This is the upper half of the fairing that ends the right tail boom of an unmanned aircraft. The fin grows out of it. The fin's loads go into a socket inside, so this piece sees only air and hands.

From the centre of the front joint, x aft along the fairing's axis:
- The axis rises 2.24° aft from the boom's, which is level. The fin's section is level too.
- The lower half meets it on the mid-plane; half widths 30 at x 0 and 120, 27 at x 342, 20 at x 442, closing to a point at x 512.
- Front: a round boom, 60 across, with an 8 mm spigot inside. Above the mid-plane the boom is cut away here for the rear lift motor. The motor's bell, 88 across, spins on an upright axis 46 ahead of the joint, from 24 to 45 above the boom's axis.
- Two discs of the socket support it. The one at x 250 is whole, its top 20.5 up. The one at x 350 is cut away for the fin, and reaches about 12 up outboard and less than 1 up inboard.
- The fin's leading edge comes through at x 275. Its section is 215 long and 26 thick, and only the front 168 enters the fairing. It leans 15° inboard and crosses the surface about 4.5 inboard of the middle.

The fin goes in last, from above. Annual need: 100.

A light cover with double curvature, 100 a year: I form it from ABS sheet over a plug. The piece is widest at the mid-plane joint, so it releases upward.

The wall is 0.8 mm. It carries no fin load. The front spigot and the disc at x 250 hold its shape all across, the disc at x 350 only on the outboard side. Inboard of the fin's opening, a strip about 16 mm wide is held by nothing but its joint with the lower half. That is the weak spot, and nobody should grip the boom there. Its sections are half ellipses, 30 mm high at the front to match the round boom and falling to 19 mm at x 342. They then close to the tip, so there is no open rear end to trim or seal.

The front edge is trimmed square to the boom, to keep clear of the lift motor. Square to the rising axis, its top would lean 30 × sin 2.24° = 1.2 mm forward, and the spinning bell would have only 46 - 44 - 1.2 = 0.8 mm. The trim takes 1.2 mm off at the top, falling to nothing at the mid-plane. That leaves 2 mm.

The fin's opening is routed afterwards. It follows the fin's section with 0.7 mm to spare at the nose and sides and nearly 2 mm behind, so that the finished fin can be lowered through it, and its corners have a 2.6 mm radius for the cutter. Because the fin leans, the opening lies off-centre, toward the aircraft's middle.

CAD program (CadQuery, mm):

```python
"""Right tail cone deck."""

import math
import cadquery as cq

SKIN = 0.8
EDGE_BOND = 0.17
ROUTED_R = 2.6  # inside corners of the skins
TAIL_X = 1793
TAIL_CHORD = 215
TAIL_THICKNESS = 0.12
TAIL_HINGE_X = 168
FIN_LEAN = 15
FIN_FOOT_Z = 365
FIN_FROM = 8
BOOM_Y, BOOM_Z, BOOM_R, BOOM_LENGTH = 457, 350, 30, 2030
REAR_ROTOR = 1472
REAR_NOTCH = (-46, 60)
CONE_FROM = REAR_ROTOR - REAR_NOTCH[0]
CONE_RISE = 2.24  # degrees
CONE_TIP = BOOM_LENGTH - CONE_FROM
CONE_ROWS = [  # x, half width, top
    (0, 30, 30), (120, 30, 25.5), (232, 29.5, 22), (342, 27, 19), (442, 20, 15), (490, 12, 10.5), (CONE_TIP, 0, 0)]


def sin(a):
    return math.sin(math.radians(a))


def cos(a):
    return math.cos(math.radians(a))


def tan(a):
    return math.tan(math.radians(a))


def spot(place, *point):
    return (place * cq.Location(point)).toTuple()[0]


def curve(points):
    return cq.Edge.makeSpline([cq.Vector(p) for p in points], parameters=list(range(len(points))), scale=False)


def closed(*runs):
    """A wire through smooth runs of points, joined by straight lines."""
    edges = []
    for run, following in zip(runs, runs[1:] + runs[:1]):
        edges += [curve(run), cq.Edge.makeLine(cq.Vector(run[-1]), cq.Vector(following[0]))]
    return cq.Wire.assembleEdges(edges)


def rounded(points, radius):
    """A wire clockwise through a smooth run of points, closed by a straight line with rounded corners."""
    edge, up = curve(points), cq.Vector(0, 0, 1)
    first, last = cq.Vector(points[0]), cq.Vector(points[-1])
    inward = (first - last).normalized().cross(up)

    def centre(u):
        return edge.positionAt(u, mode="parameter") + edge.tangentAt(u, mode="parameter").cross(up) * radius

    def touch(low, high):
        """Where on the curve the rounding of the corner at low begins."""
        for _ in range(50):
            u = (low + high) / 2
            low, high = (u, high) if (centre(u) - first).dot(inward) < radius else (low, u)
        return (low + high) / 2

    end = len(points) - 1
    u0, u1 = touch(0, 1), touch(end, end - 1)
    foot0, foot1 = [centre(u) - inward * radius for u in (u0, u1)]
    start, stop = [edge.positionAt(u, mode="parameter") for u in (u0, u1)]
    return cq.Wire.assembleEdges([
        edge.trim(u0, u1),
        cq.Edge.makeTangentArc(stop, edge.tangentAt(u1, mode="parameter"), foot1),
        cq.Edge.makeLine(foot1, foot0),
        cq.Edge.makeTangentArc(foot0, (first - last).normalized(), start),
    ])


def naca(s, thickness):
    return 5 * thickness * (0.2969 * math.sqrt(s) - 0.126 * s - 0.3516 * s**2 + 0.2843 * s**3 - 0.1036 * s**4)


def tail_foil(t, side):
    return TAIL_CHORD * t * t, side * (TAIL_CHORD * naca(t * t, TAIL_THICKNESS) + SKIN * t * t)


def inside(foil, t, side, inset):
    (x, z), (x1, z1) = foil(t, side), foil(t + 1e-5, side)
    step = math.hypot(x1 - x, z1 - z)
    return (x + side * inset * (z1 - z) / step, z - side * inset * (x1 - x) / step) if t else (x + inset, 0)


def foil_t(foil, x, side, inset):
    low, high = 0, 1
    for _ in range(30):
        low, high = ((low + high) / 2, high) if inside(foil, (low + high) / 2, side, inset)[0] < x else (low, (low + high) / 2)
    return low


def surface(foil, side, inset, to, count=24):
    """Points of one surface from the leading edge to x = to."""
    end = foil_t(foil, to, side, inset)
    return [inside(foil, end * k / count, side, inset) for k in range(count + 1)]


def row_at(rows, x, tip):
    """The row at x, on curves that pass through the given rows and never overshoot them, and close round at a tip."""
    def run(v):
        return math.copysign(math.sqrt(abs(v - tip)), v - tip)

    us, u = [run(r[0]) for r in rows], run(x)
    k = min(max(sum(v <= u for v in us) - 1, 0), len(rows) - 2)
    h, row = us[k + 1] - us[k], [x]
    t = (u - us[k]) / h
    for i in range(1, len(rows[0])):
        before, here, after = [(rows[j + 1][i] - rows[j][i]) / (us[j + 1] - us[j]) for j in (max(k - 1, 0), k, min(k + 1, len(rows) - 2))]
        p, q = [2 * a * here / (a + here) if a * here > 0 else 0 for a in (before, after)]
        row.append((1 + 2 * t) * (1 - t) ** 2 * rows[k][i] + t * (1 - t) ** 2 * h * p + t * t * (3 - 2 * t) * rows[k + 1][i] + t * t * (t - 1) * h * q)
    return row


def lined(rows, x, inset, tip):
    row, a, b = [row_at(rows, x + dx, tip) for dx in (0, -0.05, 0.05)]
    for i in (1, 2):
        row[i] -= inset * math.hypot(1, (b[i] - a[i]) / 0.1)
    return row


def outline(row, count):
    """Points (y, z) of the top half of a section, evenly spaced along it."""
    _, half, top = row
    fine = [(half * cos(k / 2), top * sin(k / 2)) for k in range(361)]
    run = [0]
    for a, b in zip(fine, fine[1:]):
        run.append(run[-1] + math.dist(a, b))
    points, i = [fine[0]], 0
    for k in range(1, count):
        s = run[-1] * k / count
        while run[i + 1] <= s:
            i += 1
        t = (s - run[i]) / (run[i + 1] - run[i])
        points.append(tuple(a + (b - a) * t for a, b in zip(fine[i], fine[i + 1])))
    return points + [fine[-1]]


def past_parting(x, inset, count=12):
    """Half a section and a little more, so that it meets its parting squarely."""
    points = outline(lined(CONE_ROWS, x, inset, CONE_TIP), count)
    before, after = [[(y, -z) for y, z in run] for run in (points[2:0:-1], points[-2:-4:-1])]
    return [(x, y, z) for y, z in before + points + after]


def steps(a, b, step):
    count = round(abs(b - a) / step)
    return [a + (b - a) * k / count for k in range(count + 1)]


CONE_STATIONS = steps(0, CONE_TIP - 48, 18) + [CONE_TIP - x for x in (34, 23, 15, 9.5, 6, 3.7, 2.3, 1.4)]
CONE = cq.Location((CONE_FROM, -BOOM_Y, BOOM_Z), (0, 1, 0), -CONE_RISE)
FIN = cq.Location(cq.Plane((TAIL_X, -BOOM_Y, FIN_FOOT_Z), (1, 0, 0), (0, -cos(FIN_LEAN), sin(FIN_LEAN))))
FIN_IN_CONE = CONE.inverse * FIN


def cone_sheet():
    """The top half of the hollow cone and a little more, lofted with its wall. A small cap closes the tip."""
    shell = cq.Solid.makeLoft([closed(past_parting(x, 0), past_parting(x, SKIN)[::-1]) for x in CONE_STATIONS])
    reach = CONE_TIP - CONE_STATIONS[-1]
    cap = cq.Solid.makeLoft([closed(past_parting(CONE_TIP - reach * k, SKIN / 12)) for k in (1.3, 0.7, 0.35)])
    return cq.Workplane(obj=shell).union(cq.Workplane(obj=cap))


def on_cone(x, z):
    """In plan: where a point of the fin's section passes through the tail cone's deck."""
    along = FIN_FROM
    for _ in range(6):
        px, py, pz = spot(FIN_IN_CONE, x, along, z)
        _, half, top = lined(CONE_ROWS, px, SKIN / 2, CONE_TIP)
        along += top * math.sqrt(1 - (py / half) ** 2) - pz
    return px, py


def make_left_tail_cone_deck():
    # front edge square to the boom, clear of the lift motor's bell
    low, high, back = EDGE_BOND / 2, 2 * BOOM_R, CONE_TIP + 10
    room = (
        cq.Workplane("XZ")
        .polyline([(low * tan(CONE_RISE), low), (back, low), (back, high), (high * tan(CONE_RISE), high)])
        .close()
        .extrude(2 * BOOM_R, both=True)
    )
    outer, inner = [[on_cone(*point) for point in surface(tail_foil, side, -0.7, TAIL_HINGE_X + 2)] for side in (1, -1)]
    fin = cq.Workplane("XY").add(rounded(outer[:0:-1] + inner, ROUTED_R)).toPending().extrude(BOOM_R)
    return cone_sheet().intersect(room).cut(fin)


result = make_left_tail_cone_deck().mirror("XZ")
```
